A fan in a robot's deck must blow up into a lamp column standing above it, across an open gap. Lamps pass through the same gap, with strong UV-C and sometimes spilt liquid. Close off the middle of it.

All radii are from the column's axis:
- Gap: 60 mm between deck and foot plate.
- Under the foot plate: a foam ring 3 mm thick, from radius 88 to 93 mm, to be pressed in by about 1 mm.
- On the deck: cable bushes reaching out to radius 88.5 mm must stay inside. A bead of sealant can be laid.
- Drain slots in the foot plate begin at radius 93.2 mm and must drip outside.
- Lamp bushes begin at 101 mm.
- Air: 38 m³/h, slightly warm.
- It carries no load. We build 200 robots a year, one piece in each.

The wall has to stand between radius 88.5 mm, where the cable bushes end, and 93.2 mm, where the drains begin. A plain ring with an inside radius of 89 mm and a 1.5 mm wall reaches 90.5 mm. It fits between them, and the bushes centre it with 0.5 mm to spare, so it needs no locating features.

Its height is 60 − 3 + 1 = 58 mm: the gap, less the foam, plus the 1 mm that the edge sinks in. The lower edge stands in the sealant.

Sheet steel blocks UV-C completely and doesn't age under it, as many plastics would. The ring is a laser-cut strip of DC01, rolled and welded at its seam, then zinc plated. At this size a strip wastes less than turning a ring from heavy tube.

The model, in build123d:

```python
"""Duct. Stands between deck and foot plate, inside the lamps: it leads the fan's air up the column, and keeps UV-C and spilt liquid from the leads and the fan."""

from build123d import *

ON = (Align.CENTER, Align.CENTER, Align.MIN)
THIN = 1.5
PILLAR_L = 60
DUCT_R, DUCT_SEAL, DUCT_BITE = 89, (88, 93, 3), 1  # inside radius, which the cable bushes centre; radii and thickness of the foam above it, and how far its edge sinks in
DUCT_H = PILLAR_L - DUCT_SEAL[2] + DUCT_BITE

with BuildPart() as duct:
    Cylinder(DUCT_R + THIN, DUCT_H, align=ON)
    Hole(DUCT_R)

result = duct.part
```
